- Closes the back of a robot's battery box, which has two towers with a well between them for the folded arm.
- Datum: the box's centre line and the deck.
- The box is 434 mm wide and 258 mm high. Its floor and outer sides are one aluminium sheet, bent with a 7 mm outside radius.
- The well is 214 mm wide and open at the top; its floor is 55 mm above the deck. Cables run below that floor.
- Two battery cables leave to the rear, 80 mm from the centre toward the robot's left and 27 mm up, through a grommet for a 26 mm hole.
- Each 9 kg battery is pressed against this part by rubber buffers.
- Rain and road dirt; 60 a year.

One flat sheet can close both towers and the cable tunnel between them, and it also ties the towers together. I cut it by laser from 2 mm 5052, which welds well to the rest of the box and stands up to weather.

The outline follows the box: 434 mm wide, with 7 mm radii at the lower corners to match the bent tray. A 214 mm notch from the top down to 55 mm leaves the well open for the arm. Its two inner corners have 3 mm radii, so no sharp notch starts a crack there.

The panel is welded along the tray and inner walls, which hold it behind each battery against the buffers. The 26 mm hole takes the grommet; without that, the cut edge would chafe the battery cables.

The model, in OpenSCAD:

```openscad
// Battery rear panel. X runs to the robot's left from the box's centre line, Y up from the ground, with the deck at 345, and Z forward from the panel's rear face.

$fn = 96;

DECK_Z = 345;
GROMMET_HOLE = 26;
BATTERY_X = 162;
CASE_HALF = 217;
CASE_TOP = 603;
CASE_THICK = 3;
CASE_BEND = 4;
PANEL_THICK = 2;
WELL_HALF = 2 * BATTERY_X - CASE_HALF;
WELL_FLOOR = 400;
WELL_RADIUS = 3;
CASE_GROMMET = [80, 372];
eps = 0.01;

// A rectangle about the centre line with its two lower corners rounded.
module round_bottomed(half, bottom, top, r) {
    hull() {
        for (x = [-1, 1] * (half - r))
            translate([x, bottom + r])
                circle(r);
        translate([-half, bottom + r])
            square([2 * half, top - bottom - r]);
    }
}

module battery_rear_panel() {
    linear_extrude(PANEL_THICK)
        difference() {
            round_bottomed(CASE_HALF, DECK_Z, CASE_TOP, CASE_THICK + CASE_BEND);
            round_bottomed(WELL_HALF, WELL_FLOOR, CASE_TOP + eps, WELL_RADIUS);
            translate(CASE_GROMMET)
                circle(d = GROMMET_HOLE);
        }
}

battery_rear_panel();
```
